It roofs a pool cleaner's turbine and leads the water up to the hose. It hangs in the lid and lifts away with it. Datum: middle of the turbine's axis, x along it, y rearward, z up, in mm.

1. The chamber below is open at the top: x ±28, y −58.5 to 41.5, walls 2.5. They end at z 3, with a lip 1.2 thick up to z 6.
2. The rotor is 80 across. Its 18 mm hubs leave through both side walls.
3. The hose swivel, bore 33, sits at y 2. Its washer rests at z 54 and centres on a 39 mm neck.
4. Fixing points in the lid lie above (±40, 28) and (0, −55). Plate or lid meets this part at z 58.8.
5. A foam float rests at z 42 beside the two rear points.
6. Up to 0.3 bar of vacuum inside. It must close without a gasket.
7. 30,000 a year.

Vacuum helps here: 0.03 MPa over 56 by 100 mm presses the hood down on the chamber with up to 170 N. A stepped joint is then enough. The hood's edge is relieved to fit over the chamber's lip with about 0.2 mm to spare, and no gasket has to survive each opening.

The roof is arched round the rotor, with large radii in front and behind, so it is stiff at a 2.5 mm wall. An arch of 9.5 mm radius in each side clears the hubs by 0.5, which keeps leakage small.

The outlet rises from the roof as a 39 mm neck with a 33 mm bore. Two hollow towers reach up to the rear fixing points, and their screws go in from below. The front point is a boss, screwed from above. Short ribs beside the towers carry the float.

It is hidden from the sun, so ABS serves. It moulds between a core and a cavity, without slides.

The model, in build123d:

```python
"""Turbine hood."""

import math
from functools import cache
from build123d import *

WALL = 2.5
DRAFT = 0.6
PILOT_D = 2.8
CLEAR_D = 3.8
WELL_D = 7.4
BOSS_D = 7.4
BOSS_CORE_D = 4.4
PILOT_DEPTH = 13
SPIGOT_Y = 2
TOP_SCREW_Y = -55
HOOD_SCREWS = [(-40, 28), (40, 28)]
WELL_R = 44
DECK_Z = 3
CHAMBER_X, CHAMBER_FRONT, CHAMBER_REAR, LIP_T, LIP_H = 28, -58.5, WELL_R - WALL, 1.1, 3
FLOAT_Z = (42, 72.5)
ROTOR_HUB_R = 9
HOOD_TOP, NECK_R, NECK_Z, BORE_R = 47, 19.5, 54, 16.5
RETAINER_Z = 58.8
SUBTRACT = Mode.SUBTRACT


def tan(angle):
    return math.tan(math.radians(angle))


def level(z):
    return Plane.XY.offset(z)


def across(x):
    """The plane at x, with coordinates y and z."""
    return Plane.YZ.offset(x)


def both_sides(shape):
    return [shape, shape.mirror(Plane.YZ)]


def rectangle(u0, u1, v0, v1, radius=0):
    return [(u0, v0, radius), (u1, v0, radius), (u1, v1, radius), (u0, v1, radius)]


def outline(corners, plane=Plane.XY, inset=0):
    """A sketch through corners (u, v) or (u, v, fillet radius), offset inward by inset."""
    points = [Vector(*corner[:2]) for corner in corners]
    hand = math.copysign(1, sum(a.cross(b).Z for a, b in zip(points, points[1:] + points[:1])))
    runs = []
    for before, point, after, corner in zip(points[-1:] + points, points, points[1:] + points[:1], corners):
        into, out = (point - before).normalized(), (after - point).normalized()
        point += Vector(0, 0, hand).cross(into + out) * inset / (1 + into.dot(out))
        if len(corner) < 3 or not corner[2]:
            runs.append([point])
            continue
        radius = max(corner[2] - math.copysign(1, hand * into.cross(out).Z) * inset, 0.3)
        half = math.radians(into.get_angle(out)) / 2
        reach = radius * math.tan(half)
        runs.append([point - into * reach, point + (out - into).normalized() * radius * (1 / math.cos(half) - 1), point + out * reach])
    edges = []
    for run, following in zip(runs, runs[1:] + runs[:1]):
        if len(run) == 3:
            edges.append(Edge.make_three_point_arc(*run))
        edges.append(Edge.make_line(run[-1], following[0]))
    return plane * Face(Wire(edges))


def ruled(*sketches):
    return Solid.make_loft([sketch.outer_wire() for sketch in sketches], ruled=True)


def drafted(corners, plane, height, draft=DRAFT, inset=0):
    """An outline extruded by height; it narrows on the way by draft, or widens if that is negative."""
    return ruled(outline(corners, plane, inset), outline(corners, plane.offset(height), inset + abs(height) * tan(draft)))


def post(at, start, end, diameter, draft=DRAFT, plane=Plane.XY):
    """A round post along the plane's normal, of that diameter at start, narrowing toward end by draft."""
    radii = [diameter / 2, diameter / 2 - abs(end - start) * tan(draft)][:: 1 if end > start else -1]
    base = plane * Location((*at, min(start, end)))
    return base * (Solid.make_cone(*radii, abs(end - start)) if draft else Solid.make_cylinder(diameter / 2, abs(end - start)))


def pilot(at, mouth, floor):
    """A thread-forming screw's hole with its lead-in."""
    way = math.copysign(1, floor - mouth)
    radius = PILOT_D / 2 + 0.05
    side = [
        (0, mouth - way * 0.2), (radius + 0.55, mouth - way * 0.2), (radius, mouth + way * 0.6),
        (radius - abs(floor - mouth) * tan(DRAFT), floor), (0, floor),
    ]
    return Pos(*at) * lathed(side)


def lathed(corners):
    """An outline (radius, z) revolved about z."""
    return Solid.revolve(outline(corners, Plane.XZ), 360, Axis.Z)


def upright(x0, x1, y0, y1, top, bottom=-WELL_R):
    """A rib or pad of these sizes at its free edge, widening toward its root."""
    return drafted(rectangle(x0, x1, y0, y1), level(top), bottom - top, -DRAFT)


def chamber_plan():
    return rectangle(-CHAMBER_X, CHAMBER_X, CHAMBER_FRONT, CHAMBER_REAR, 1)


def hood_towers(squeeze=0):
    return [post(at, RETAINER_Z, DECK_Z, WELL_D + 4.2 - squeeze, -DRAFT) for at in HOOD_SCREWS]


def hood_form(wall):
    """The solid that the hood's outside, or with wall its inside, bounds."""
    front, rear, lean = CHAMBER_FRONT - WALL, CHAMBER_REAR + WALL, (HOOD_TOP - DECK_Z) * tan(1)
    side = [(front, DECK_Z - wall), (rear, DECK_Z - wall), (rear - lean, HOOD_TOP, 42), (front + lean, HOOD_TOP, 34)]
    slab = drafted(rectangle(-CHAMBER_X - WALL, CHAMBER_X + WALL, -100, 100), level(DECK_Z), HOOD_TOP, DRAFT, wall)
    return (drafted(side, across(-50), 100, 0, wall) & slab).solid()


def hood_notch():
    """The arch over the rotor's hubs."""
    radius = ROTOR_HUB_R + 0.5
    return post((0, 0), -CHAMBER_X - 4, CHAMBER_X + 4, 2 * radius, 0, Plane.YZ)


def hood_openings():
    """Holes from above: the outlet and the towers' screw holes."""
    return [
        post((0, SPIGOT_Y), 30, NECK_Z + 1, 2 * BORE_R - 0.5, -DRAFT),
        *[post(at, RETAINER_Z - WALL, RETAINER_Z + 1, CLEAR_D, -1) for at in HOOD_SCREWS],
    ]


@cache
def make_turbine_hood():
    boss = (0, TOP_SCREW_Y)
    tower_x, tower_y = HOOD_SCREWS[1]
    with BuildPart() as hood:
        add(hood_form(0))
        add([post((0, SPIGOT_Y), NECK_Z, 30, 2 * NECK_R, -DRAFT), post(boss, RETAINER_Z, 15, BOSS_D, -1)])
        add(upright(-0.9, 0.9, TOP_SCREW_Y, SPIGOT_Y - NECK_R + 1, NECK_Z - 3, 15))
        add(hood_towers())
        add(both_sides(upright(CHAMBER_X + 1, tower_x, tower_y - 0.9, tower_y + 0.9, 26, DECK_Z)))
        add(both_sides(upright(tower_x, tower_x + 11, tower_y - 0.9, tower_y + 0.9, FLOAT_Z[0], DECK_Z)))
        add(hood_form(WALL), mode=SUBTRACT)
        add(drafted(chamber_plan(), level(DECK_Z), LIP_H + 0.3, 1, -LIP_T - 0.3), mode=SUBTRACT)
        add([post(at, RETAINER_Z - WALL, DECK_Z - 1, WELL_D, -DRAFT) for at in HOOD_SCREWS], mode=SUBTRACT)
        add([post(boss, RETAINER_Z - PILOT_DEPTH - 2, 10, BOSS_CORE_D - 0.4, -1), pilot(boss, RETAINER_Z, RETAINER_Z - PILOT_DEPTH)], mode=SUBTRACT)
        add([hood_notch(), *hood_openings()], mode=SUBTRACT)
    return hood.part


result = make_turbine_hood()
```
